- 960 a year are needed.
- Each is the rigid middle of a small free roller on the rim of a robot's wheel. A rubber tread is moulded round it.
- Datum: the roller's axis and its middle. The tread is 94 mm long, Ø38 in the middle and Ø28.6 at the ends.
- It turns on a fixed Ø8 axle between two steel tabs, 98 mm apart.
- A flanged plain bush goes in at each end: Ø12 outside, 8 long, flange Ø16 × 1.5.
- One roller may carry the whole wheel: 600 N at its middle.
- Wet floors and paint dust.

At nearly a thousand a year the core should come off a bar lathe complete. It is a plain sleeve of 6061-T6, Ø20 and 94 mm long, with no step outside. With both bush flanges it measures 97 mm, which leaves 1 mm of end play between the tabs.

Ø20 leaves 4.3 mm of rubber at the roller's ends and 9 mm in the middle. Each end has a Ø12 seat, 9 mm deep, so the 8 mm bush seats on its flange and not on the floor. Chamfers lead the bushes in. Between the seats the bore is Ø10 and stays 1 mm clear of the axle all round.

With 600 N in the middle and the bushes 86 mm apart, the bending moment is 12.9 N m. On a section of 736 mm³ that is 18 MPa, so aluminium is ample.

The model, in build123d:

```python
"""Roller core."""

import math
from build123d import *

ROLLER_LEN = 94
CORE_D = 20
CORE_BORE = 10
ROLLER_BUSH = (8, 12, 8, 16, 1.5)


def chamfered(points):
    """Corners (r, z) or (r, z, chamfer) as plain corners."""
    out = []
    for before, p, after in zip([points[-1], *points], points, [*points[1:], points[0]]):
        if len(p) == 2:
            out.append(p)
        else:
            out += [tuple(a + (b - a) * p[2] / math.dist(p[:2], q[:2]) for a, b in zip(p[:2], q)) for q in (before, after)]
    return out


def half_section(points):
    """The sketch of a turned piece, to revolve about z."""
    return Face(Wire.make_polygon([(r, 0, z) for r, z in chamfered(points)]))


def roller_core_profile():
    half, seat = ROLLER_LEN / 2, ROLLER_BUSH[1] / 2
    floor = half - ROLLER_BUSH[2] - 1
    return [(seat, -half, 0.3), (CORE_D / 2, -half), (CORE_D / 2, half), (seat, half, 0.3), (seat, floor), (CORE_BORE / 2, floor), (CORE_BORE / 2, -floor), (seat, -floor)]


with BuildPart() as core:
    revolve(half_section(roller_core_profile()), Axis.Z)

result = core.part
```
